Background: a small field robot has a box-shaped frame. Its long side rails lie in two pairs, one above the other, and this member ties the rails of a pair together, at four places in all.

- The side rails are 30 x 30 mm and run parallel, with 260 mm between their facing sides. Top and bottom faces must be flush with them.
- Each side rail has a slot along its facing side: 8.2 mm open, 16.6 mm wide inside, behind a lip 2.2 mm thick. A 6 mm access hole crosses the rail on the slot's centre line at each joint.
- The member must slide along between the rails before it is fixed.
- Floors, plates and sensors are attached to any of its sides, and are moved without drilling.
- Worst load: 180 N downward, shared by two points 49.5 mm either side of the middle. It is the pull of a drive belt that runs up to 42.5 mm beside the member's centre line, so it also twists the member.
- Outdoor use, dust and damp soil.
- Four a year.

Things must attach anywhere on four sides without drilling, so the member is itself a 30 x 30 mm slotted profile in 6063-T6, with an 8.2 mm slot in each side. It is flush with the side rails by its section alone.

It is sawn to 260 mm, the gap between the rails. The profile's 6.8 mm core is tapped M8, 22 mm deep, at both ends. An M8 x 20 button screw sits with its head inside the neighbour's slot and reaches 20 − 2.2 = 17.8 mm into the core, so it never meets the end of the thread. Left slack, the screw heads let the rail slide to its place; a key through the 6 mm hole then tightens them.

The load bends it with 90 N × 80.5 mm = 7.2 N m. Even if only the outer skins are counted, that is below 10 MPa. The belt's offset twists it with 180 N × 42.5 mm = 7.7 N m, half to each end. The core alone, 11.8 mm square and opened to 8 mm by the thread, bears those 3.8 N m with about 13 MPa. Only friction keeps the ends from turning: tightened to 10 N m, an M8 screw clamps with about 6 kN, which at a friction of 0.15 and a radius of 7 mm holds 6.3 N m. Both screws are therefore tightened to 10 N m. No cross holes are needed, so one piece serves all four places.

The model, in build123d:

```python
"""Cross rail."""

from build123d import *

PROFILE, PROFILE_R, CORE_D = 30, 2, 6.8  # 30 x 30 profile, slot 8, core for M8
SLOT_W, SLOT_LIP, SLOT_ROOM, SLOT_KNEE, SLOT_DEPTH, SLOT_FLOOR = 8.2, 2.2, 16.6, 5.3, 9.1, 9
VOID, VOID_AT = 4.4, 11.6
CORE_TAP, VALVE_TAP, KEY_D = 22, 10, 6  # tapped depths and the key hole for the core screws
BOX_L, BOX_W, BOX_H, BOX_Z = 500, 320, 210, 195
END_X = (BOX_L - PROFILE) / 2
CROSS_L, POST_L, HANGER_L, MAST_L = BOX_W - 2 * PROFILE, BOX_H - 2 * PROFILE, 105, 80
MID_X, WHEELBASE = -5, 380  # middle of the running gear
PIVOT_RAIL, HANGER_Y = 52, -37  # cross rails beside the belt, from the middle
CLEAR = {2.5: 2.9, 3: 3.4, 4: 4.5, 5: 5.5, 6: 6.6, 8: 9}
MOUNT_X = 15
MOUNT_T = 12
MOTOR_RAIL = MOUNT_X - MOUNT_T / 2  # takes the belt's pull off the floor sheet
CENTRE_Z = 110
BLOCK_SCREWS = 12
POST_AT = (5, 59)


def frame(origin, z, x=None):
    """A place at origin with its z and x along the given directions."""
    z = Vector(z).normalized()
    x = Vector(x) if x is not None else Vector(1, 0, 0) if abs(z.X) < 0.9 else Vector(0, 1, 0)
    return Location(Plane(origin, (x - z * x.dot(z)).normalized(), z))


def four(x, y):
    return [(i * x, j * y) for i in (-1, 1) for j in (-1, 1)]


def rod(d, z0, z1, mode=Mode.ADD):
    with Locations((0, 0, (z0 + z1) / 2)):
        Cylinder(d / 2, abs(z1 - z0), mode=mode)


def holes(d, depth, *places, lead=0.0):
    """Holes that enter at each place and run along its -z, with a 90 degree lead-in or countersink."""
    with Locations(*places):
        rod(d, -depth, 0, Mode.SUBTRACT)
        if lead:
            Cone(d / 2, d / 2 + lead, lead, align=(Align.CENTER, Align.CENTER, Align.MAX), mode=Mode.SUBTRACT)


def profile_section():
    h = PROFILE / 2
    side = [(h, SLOT_W / 2), (h - SLOT_LIP, SLOT_W / 2), (h - SLOT_LIP, SLOT_ROOM / 2), (h - SLOT_KNEE, SLOT_ROOM / 2), (h - SLOT_DEPTH, SLOT_FLOOR / 2)]
    with BuildSketch() as section:
        RectangleRounded(PROFILE, PROFILE, PROFILE_R)
        with PolarLocations(0, 4):
            Polygon(*side, *[(x, -y) for x, y in reversed(side)], align=None, mode=Mode.SUBTRACT)
        Circle(CORE_D / 2, mode=Mode.SUBTRACT)
        with Locations(*four(VOID_AT, VOID_AT)):
            RectangleRounded(VOID, VOID, 1, mode=Mode.SUBTRACT)
    return section.sketch


def profile(length, taps, drilled):
    """A bar along z, centred. taps: depth of the M8 thread at its low and high end; drilled: (d, "x" or "y", z) across it."""
    with BuildPart() as bar:
        extrude(profile_section(), length / 2, both=True)
        for end, depth in zip((-1, 1), taps):
            if depth:
                holes(8, depth, frame((0, 0, end * length / 2), (0, 0, end)))
        for d, across, z in drilled:
            way = Vector(across == "x", across == "y", 0)
            holes(d, PROFILE, frame(way * PROFILE / 2 + Vector(0, 0, z), way))
    return bar.part


AXLE_RAIL = WHEELBASE / 2 + POST_AT[0]
CORNER_KEYS = [(KEY_D, across, z) for across in "xy" for z in (-END_X, END_X)]
BARS = {  # length, tapped ends, cross holes
    "Lower rail": (BOX_L, (0, 0), CORNER_KEYS + [(KEY_D, "x", x) for x in [MOTOR_RAIL] + [MID_X + e * x for e in (-1, 1) for x in (PIVOT_RAIL, AXLE_RAIL)]]),
    "Upper rail": (BOX_L, (VALVE_TAP, 0), CORNER_KEYS),
    "Cross rail": (CROSS_L, (CORE_TAP, CORE_TAP), []),
    "Mast rail": (CROSS_L, (CORE_TAP, CORE_TAP), [(KEY_D, "x", 0)]),
    "Pivot rail": (CROSS_L, (CORE_TAP, CORE_TAP), [(KEY_D, "x", HANGER_Y)]),
    "Axle rail": (CROSS_L, (CORE_TAP, CORE_TAP), [(CLEAR[8], "x", side * POST_AT[1]) for side in (-1, 1)]),
    "Corner post": (POST_L, (CORE_TAP, CORE_TAP), []),
    "Hanger": (HANGER_L, (0, CORE_TAP), [(CLEAR[6], "y", CENTRE_Z + z - BOX_Z + HANGER_L / 2) for z in (-BLOCK_SCREWS, BLOCK_SCREWS)]),
    "Mast": (MAST_L, (CORE_TAP, 0), []),
}

result = profile(*BARS['Cross rail'])
```
